Design the top of an outrunner motor's rotor for a drone. It joins shaft, magnet ring and propeller. Heights are from the motor's mounting face.
- Shaft: 12.03 mm seat, pressed in, from the upper bearing at 37 mm to the propeller's face at 44 mm. The bearing's inner ring is 15.8 mm outside.
- Steel magnet ring: 85.6 mm bore, 88.6 mm outside, top edge at 39.5 mm, to be held without screws. The magnets inside it reach up to 35 mm.
- Windings reach 37.5 mm, between 30 and 39 mm radius.
- Propeller hub: four M3 screws at (±9, ±17.5) mm. Two M5 locknuts hang below it at (±28, 0), down to 41.3 mm, with screw tips down to 38.7 mm.
- 5 N m peak, 133 N thrust, 4,600 rpm.
- The windings need cooling air drawn up past them.
- Wet; light; 6,000 a year.

Shaft bore and ring seat must run true to each other, so both are turned in one chucking, in 6061-T6.

The disc is 5.5 mm thick, with its underside at 38.5 mm, 1 mm above the windings. A small boss reaches down to the bearing at 37 mm and lengthens the shaft's seat to 7 mm. The magnet ring is shrunk onto a spigot of 85.64 mm, 0.04 mm over its bore, and butts on the 88.6 mm rim.

For cooling, twelve radial slots 11.1 mm wide are milled in the underside up to 42 mm. They leave a skin on top, 2 mm thick out to 25 mm radius and thinning to 1.4 mm at the rim, where the disc's top has fallen by 0.6 mm. They run out through the rim above the magnet ring. As the bell spins they act as a fan.

The slots start at 22.4 mm radius, so the hub screws at 19.7 mm keep the full thickness for their threads. Two 10 mm wells, 3 mm deep, take the locknuts. Each opens into the slot beneath it, where the screw tip hangs free.

The model, in CadQuery:

```python
"""Rotor bell."""

import cadquery as cq

BELL_D = 88.6
BELL_TOP = 44
RING_BORE = 85.6
RING_TOP = 39.5
RING_SEAT_D, RING_SEAT_Z, BELL_BORE, BELL_CEILING = RING_BORE + 0.04, 35.2, 82, 38.5  # the ring is shrunk on, with retaining compound
FAN_SLOTS, FAN_R, FAN_W, FAN_TOP = 12, 28, 11.113, 42  # slots under the closed top draw air up through the windings
BEARING_W = 6
SHAFT_D = 12
BEARING_ZS = (8, 31)
CARRIER_TOP = BEARING_ZS[1] + BEARING_W
BLADE_PIVOT_X = 28
HUB_SCREWS = [(x, y) for x in (-9, 9) for y in (-17.5, 17.5)]
BLADE_PIVOTS, NUT_WELL_D = [(BLADE_PIVOT_X, 0), (-BLADE_PIVOT_X, 0)], 10  # the pivots' locknuts sink into the bell, under the hub's ears

BELL_SPIGOT = [(RING_SEAT_D / 2 - 0.3, RING_SEAT_Z), (RING_SEAT_D / 2, RING_SEAT_Z + 0.3), (RING_SEAT_D / 2, RING_TOP), (BELL_D / 2, RING_TOP)]
BELL_OVER = [(25, BELL_TOP), (BELL_D / 2 - 0.5, BELL_TOP - 0.6), (BELL_D / 2, BELL_TOP - 1.1)]
BELL_HUB_R = 7.8
BELL_LEAD_IN = [(SHAFT_D / 2 + 0.3, BELL_TOP), (SHAFT_D / 2, BELL_TOP - 0.6)]

bell = (
    cq.Workplane("XZ")
    .polyline([
        *BELL_LEAD_IN, (SHAFT_D / 2, CARRIER_TOP), (BELL_HUB_R, CARRIER_TOP), (BELL_HUB_R, BELL_CEILING),
        (BELL_BORE / 2, BELL_CEILING), (BELL_BORE / 2, RING_SEAT_Z), *BELL_SPIGOT, *BELL_OVER[::-1],
    ])
    .close()
    .revolve(360, (0, 0, 0), (0, 1, 0))
)

fan_slots = (
    cq.Workplane("XY", origin=(0, 0, FAN_TOP))
    .polarArray(FAN_R + 15, 0, 360, FAN_SLOTS)
    .slot2D(30 + FAN_W, FAN_W)
    .extrude(-10)
)
bell = bell.cut(fan_slots)

top = cq.Workplane("XY", origin=(0, 0, BELL_TOP))
bell = bell.copyWorkplane(top).pushPoints(HUB_SCREWS).hole(3)
bell = bell.copyWorkplane(top).pushPoints(BLADE_PIVOTS).hole(NUT_WELL_D, 3)

result = bell
```
